Twelve magnets turn round the stator of a small motor, and this ring holds them from outside and closes their magnetic circuit. The magnets form a circle of 13.76 mm outside diameter, from 3.2 to 6.2 mm above the motor's mounting face; each is 2.7 mm wide, weighs 0.045 g and gives about 1.1 T at its face. Above them a cap with a 13.76 mm spigot and a 15.2 mm rim has its shoulder at 6.8 mm, and motor leads pass below 2.5 mm; unloaded, the rotor can reach 48,300 rpm on a full cell, and the yearly need is 32,000 rings.

The ring has to carry flux, so it is steel. Mild steel S235 is cheap and does not saturate at the level needed here. Half of each magnet's flux goes each way round: 1.1 x 2.7 x 3 / 2 = 4.5 µWb. A wall of 0.7 and a height of 3.8 give 2.66 mm², so the steel sees about 1.7 T.

The bore is 13.8, which leaves 0.02 a side for adhesive on both magnets and spigot. The outside is 15.2, flush with the cap's rim. The ring runs from the cap's shoulder at 6.8 down to 3.0, just past the magnets and clear of the leads.

Strength is no concern. At 48,300 rpm each magnet pulls outward with 7.5 N, which puts 12 x 7.5 / (2π x 2.66) = 5 MPa in the wall, and the ring's own weight adds about 11. A plain ring is bored, turned and parted from tube in one chucking, so bore and outside are concentric.

CAD program (OpenSCAD, mm):

```openscad
// Flux ring. Its lower end is at z = 0, which lies 3.0 above the motor's mounting face.

$fn = 96;

bell_d = 15.2;
ring_bore = 13.8;
ring_z = 3.0;
ring_top = 6.8;
outside = bell_d;
bore = ring_bore;
height = ring_top - ring_z;
eps = 0.01;

difference() {
    cylinder(d = outside, h = height);
    translate([0, 0, -eps])
        cylinder(d = bore, h = height + 2 * eps);
}
```
